- Carries a height gauge's scriber and reading head along an upright steel bar, 33 x 10 mm. Datum: the bar's middle, at the circuit board's mid-height.
- The 50 x 80 mm board lies 0.2 mm in front of the bar. Its housing reaches 51 mm up and down and must not strike carriage or base. Four 2.2 mm screws hold it from behind, 21.5 mm either side, 30.5 mm up and 37 mm down. Three other screws' heads, 4.2 mm across, stand 1.8 mm out of the board's back: 21.5 mm left at 36.5 mm up and 18.75 mm down, and 21.5 mm right at 4.25 mm down.
- A loop, 10.2 x 28 mm inside and 62.5 mm left, pulls the scriber's shank, 12 mm high and 10 mm wide, against a seat 94 mm down.
- 20 N presses down 141 mm left.
- A 0.5 mm spring strip takes up play on the right. M3 screws 26 mm up and down set it; an M5 screw 7 mm up locks it.
- A feed stud's M4 end, 7 mm long, enters from above, 27 mm left.
- Dust, oil; 2,000 yearly.

Small play at the bar grows at the scriber's point. In a channel 96 mm long, 0.1 mm of side play would move the point by 0.1 x 141 / 96 = 0.15 mm. So the channel leaves 1.5 mm on the right for the spring strip and its screws.

Guide and arm are one piece of 420 stainless, because a joint between them could creep. It is laser-cut from plate, milled, hardened and ground.

The arm is 10 mm thick like the shank, so one loop passes over both. At its root it is 16 mm deep: 20 x 116 / 427 = 5.4 MPa. Its foot is 15 mm high, which with the 12 mm shank leaves 1 mm free in the loop.

Lips hold the bar from the front only at the two ends, 5 mm long each. Between them the front is cut back to a seat for the board, which sets the 0.2 mm gap.

Tabs reach 3.3 mm past both ends, so they strike before the housing. A lug at the top left takes the stud.

The part in FreeCAD (millimetres):

```python
"""Slider."""

import math

import FreeCAD as App
import Part
from FreeCAD import Vector

BEAM_W = 33
BEAM_T = 10
SHANK_W = 10
CORNER = 2.5  # inside corners keep the cutter's radius
ARM_X, ARM_W, JAW_X, JAW_H, ARM_DROP = -50, 16, -89.5, 15, 94
GUIDE_W = 50
GUIDE_T = 14
PLAY, GIB_ROOM, SLIDER_MOUTH = 0.05, 1.5, 28
SLIDER_L, LUG_L, LUG_X, LOCK_Z = 96, 12, -31.5, 7
AIR_GAP = 0.2  # from board to bar
HUMP_Z = 26
STUD_X = -27
STUD_END_D = 4
STUD_END_L = 7
STUD_TAP, STUD_DRILL = STUD_END_L + 1.2, STUD_END_L + 3
STOP_X, STOP_H = (-11, 0), 3.3  # tabs of the slider's back meet carriage and base before the housing does
THUMB_D = 5
KEY_Y = 3
KEY_PITCH = 14.5
BOARD_W = 50
BOARD_H = 80
BED_W, BED_L = BOARD_W + 1, BOARD_H + 1
SCREW_X, SCREW_Y, SCREW_SINK, HEAD_ROOM = 21.5, (-37, 30.5), 4, 2.2
CASE_SCREWS = [(side * SCREW_X, y) for side in (-1, 1) for y in SCREW_Y]  # they clamp the board between housing and slider
BOARD_SCREWS = [(-SCREW_X, 36.5), (-SCREW_X, KEY_Y - 1.5 * KEY_PITCH), (SCREW_X, KEY_Y - KEY_PITCH / 2)]
STOP_Z = SLIDER_L / 2 + STOP_H
SLIDER_OUTLINE = [
    (GUIDE_W / 2, -SLIDER_L / 2, 0), (GUIDE_W / 2, SLIDER_L / 2, 0), (STOP_X[1], SLIDER_L / 2, CORNER),
    (STOP_X[1], STOP_Z, 0), (STOP_X[0], STOP_Z, 0), (STOP_X[0], SLIDER_L / 2, CORNER), (LUG_X, SLIDER_L / 2, 0),
    (LUG_X, SLIDER_L / 2 - LUG_L, 0), (-GUIDE_W / 2, SLIDER_L / 2 - LUG_L, CORNER),
    (-GUIDE_W / 2, ARM_W - SLIDER_L / 2, CORNER), (ARM_X, ARM_W - SLIDER_L / 2, 0),
    (ARM_X, JAW_H - ARM_DROP, CORNER), (JAW_X, JAW_H - ARM_DROP, 0), (JAW_X, -ARM_DROP, 0),
    (ARM_X + ARM_W, -ARM_DROP, 0), (ARM_X + ARM_W, -SLIDER_L / 2, CORNER), (STOP_X[0], -SLIDER_L / 2, CORNER),
    (STOP_X[0], -STOP_Z, 0), (STOP_X[1], -STOP_Z, 0), (STOP_X[1], -SLIDER_L / 2, CORNER)]


def outline(corners, y):
    """Face across the Y axis from square corners (x, z, radius)."""
    points = [Vector(x, y, z) for x, z, _ in corners]
    bends = []
    for i, (_, _, radius) in enumerate(corners):
        corner = points[i]
        back = (points[i - 1] - corner).normalize() * radius
        ahead = (points[(i + 1) % len(points)] - corner).normalize() * radius
        bends.append((corner + back, corner + (back + ahead) * (1 - math.sqrt(0.5)), corner + ahead))
    edges = []
    for i, (_, _, radius) in enumerate(corners):
        edges.append(Part.makeLine(bends[i - 1][2], bends[i][0]))
        if radius:
            edges.append(Part.Arc(*bends[i]).toShape())
    return Part.Face(Part.Wire(edges))


def channel(mouth):
    """The way for beam and gib, open to the front between two lips."""
    width, depth = BEAM_W + GIB_ROOM, BEAM_T + 2 * PLAY
    way = Part.makeBox(width, depth, 2 * STOP_Z, Vector((GIB_ROOM - width) / 2, -depth / 2, -STOP_Z))
    return way.fuse(Part.makeBox(mouth, GUIDE_T, 2 * STOP_Z, Vector(-mouth / 2, -GUIDE_T, -STOP_Z)))


slider = outline(SLIDER_OUTLINE, -GUIDE_T / 2).extrude(Vector(0, GUIDE_T, 0))

# the arm is as thick as the scriber
for y in (-SHANK_W / 2 - GUIDE_T, SHANK_W / 2):
    slider = slider.cut(Part.makeBox(-JAW_X, GUIDE_T, ARM_DROP, Vector(JAW_X - GUIDE_W / 2, y, -ARM_DROP)))
slider = slider.cut(channel(SLIDER_MOUTH))

# the board's seat sets the sensor gap
seat_y = -BEAM_T / 2 - AIR_GAP
lug_z = SLIDER_L / 2 - LUG_L
seat = outline([
    (GUIDE_W, -BED_L / 2, 0), (GUIDE_W, BED_L / 2, 0), (-BED_W / 2, BED_L / 2, CORNER), (-BED_W / 2, lug_z, 0),
    (-GUIDE_W, lug_z, 0), (-GUIDE_W, -lug_z, 0), (-BED_W / 2, -lug_z, 0), (-BED_W / 2, -BED_L / 2, CORNER)], seat_y)
slider = slider.cut(seat.extrude(Vector(0, -GUIDE_T, 0)))

left, right = -BEAM_W / 2, BEAM_W / 2 + GIB_ROOM
top = BED_L / 2 + CORNER
window = outline([(right, -top, CORNER), (right, top, CORNER), (left, top, CORNER), (left, -top, CORNER)], 0)
slider = slider.cut(window.extrude(Vector(0, -GUIDE_T, 0)))

holes = []
for x, z in BOARD_SCREWS:
    holes.append(Part.makeCylinder(5 / 2, HEAD_ROOM, Vector(x, seat_y, z), Vector(0, 1, 0)))
for x, z in CASE_SCREWS:
    head = Vector(x, GUIDE_T / 2, z)
    holes.append(Part.makeCylinder(2.4 / 2, GUIDE_T, head, Vector(0, -1, 0)))
    holes.append(Part.makeCylinder(4.5 / 2, SCREW_SINK, head, Vector(0, -1, 0)))
for z, thread in ((-HUMP_Z, 3), (LOCK_Z, THUMB_D), (HUMP_Z, 3)):
    holes.append(Part.makeCylinder(thread / 2, GUIDE_W / 2, Vector(GUIDE_W / 2, 0, z), Vector(-1, 0, 0)))
stud = Vector(STUD_X, 0, SLIDER_L / 2)
holes.append(Part.makeCylinder(STUD_END_D / 2, STUD_TAP, stud, Vector(0, 0, -1)))
holes.append(Part.makeCylinder(3.3 / 2, STUD_DRILL, stud, Vector(0, 0, -1)))
for hole in holes:
    slider = slider.cut(hole)

result = slider.removeSplitter()
Part.show(result)
```
